A servo motor lies crosswise in a robot's forearm and drives a toothed belt. Your plate holds it and lets the fitter tighten the belt.

Datum: the motor's axis, on the forearm's side face. x runs along the belt.
- Forearm: window 86 x 83 mm, four M4 threads at x = ±52, z = ±22.
- Motor: flange 80 mm square, pilot 70 x 3 mm, four M6 on a 90 mm circle, screwed from the motor's side. Its face must stand 9 mm out from the forearm, to line up the belt.
- Pulley: 67.7 mm across, already on the shaft when the motor goes in. It starts 19 mm beyond the motor's face.
- Cover: a round end of 57 mm inside radius, centred at x = -18, with screw bosses that reach in to z = ±46.8. Its rubber gasket, 1.5 mm thick, lies on the forearm's face and has an inside radius of 55.5 mm at the round end.

The motor must shift 2 mm either way along x. The belt pulls with 100 N at peak, plus its preload. We need 300 a year.

The motor's face has to stand 9 mm out, yet the plate must sit flat on the forearm. So the plate is a 4 mm flange with a hollow boss, milled from 6061 plate in one piece.

- **Boss:** 90 mm square, with an 82 mm pocket for the motor's flange. Its web is 8 mm thick and takes the four M6 threads. The 70 mm pilot bore also lets the pulley through, so motor and pulley go in together.
- **Slots:** 4.5 mm wide and 8.5 mm long along x. They give 2 mm of travel either way.
- **Outline:** 120 x 92 mm with 20 mm corners. Square corners would reach 64 mm from the cover's centre with the plate drawn back, against 57 mm of room in the cover and 55.5 mm in its gasket. Rounded, they reach 55.4 mm. That leaves 0.1 mm beside the gasket, which is too little: cut rubber strays by more, and so does the plate by the screws' play in the slots. The corners must become 24 mm; they then reach 53.7 mm and clear the gasket by 1.8 mm.
- **Height:** the flange's edges at z = ±46 just pass the cover's bosses.

Web and pulley are 11 mm apart, so the belt runs clear.

The model, in CadQuery:

```python
"""Bend motor plate. The forearm's side face is z = 0 here and Z points out of it; the brief's z lies along Y."""

import cadquery as cq

SIDE = 61
MOTOR_PLATE_T, MOTOR_Y, MOTOR_SHIFT = 4, 70, 2  # a plate's flange; the motor's face in its boss; the travel that tightens a belt, to either side
MOTOR_PLATE = (120, 92)
MOTOR_SLOT = (52, 22)

# AC servo motor 80 frame
servo_side, pilot, pcd, m = 80, 70, 90, 6
CLEAR = {4: 4.5}

MOTOR_FACE, BEND_WEB = MOTOR_Y - SIDE, 8
MOTOR_BOSS = (servo_side + 10, MOTOR_PLATE_T, MOTOR_FACE + BEND_WEB)  # its side, and the heights of its foot and its top

wide, foot, top = MOTOR_BOSS
lead = 0.5  # the chamfer at the pilot seat's mouth

flange = (
    cq.Workplane("XY")
    .rect(*MOTOR_PLATE)
    .extrude(MOTOR_PLATE_T)
    .edges("|Z")
    .fillet(20)
)
boss = (
    cq.Workplane("XY", origin=(0, 0, foot))
    .rect(wide, wide)
    .extrude(top - foot)
    .edges("|Z")
    .fillet(8)
)
window = (
    cq.Workplane("XY")
    .rect(servo_side + 2, servo_side + 2)
    .extrude(MOTOR_FACE)
    .edges("|Z")
    .fillet(7)
)

# the pilot's seat, H7
seat = (
    cq.Workplane("XZ")
    .polyline([
        (0, MOTOR_FACE),
        (pilot / 2 + lead, MOTOR_FACE),
        (pilot / 2, MOTOR_FACE + lead),
        (pilot / 2, top),
        (0, top),
    ])
    .close()
    .revolve(360, (0, 0), (0, 1))
)

# tapped holes for the motor
taps = (
    cq.Workplane("XY", origin=(0, 0, MOTOR_FACE))
    .polarArray(pcd / 2, 45, 360, 4)
    .circle(m / 2)
    .extrude(top - MOTOR_FACE)
)

# Its slots let the motor shift to tighten the belt.
slots = (
    cq.Workplane("XY", origin=(0, 0, -1))
    .rarray(2 * MOTOR_SLOT[0], 2 * MOTOR_SLOT[1], 2, 2)
    .slot2D(CLEAR[4] + 2 * MOTOR_SHIFT, CLEAR[4])
    .extrude(MOTOR_PLATE_T + 1)
)

result = flange.union(boss).cut(window).cut(seat).cut(taps).cut(slots)
```
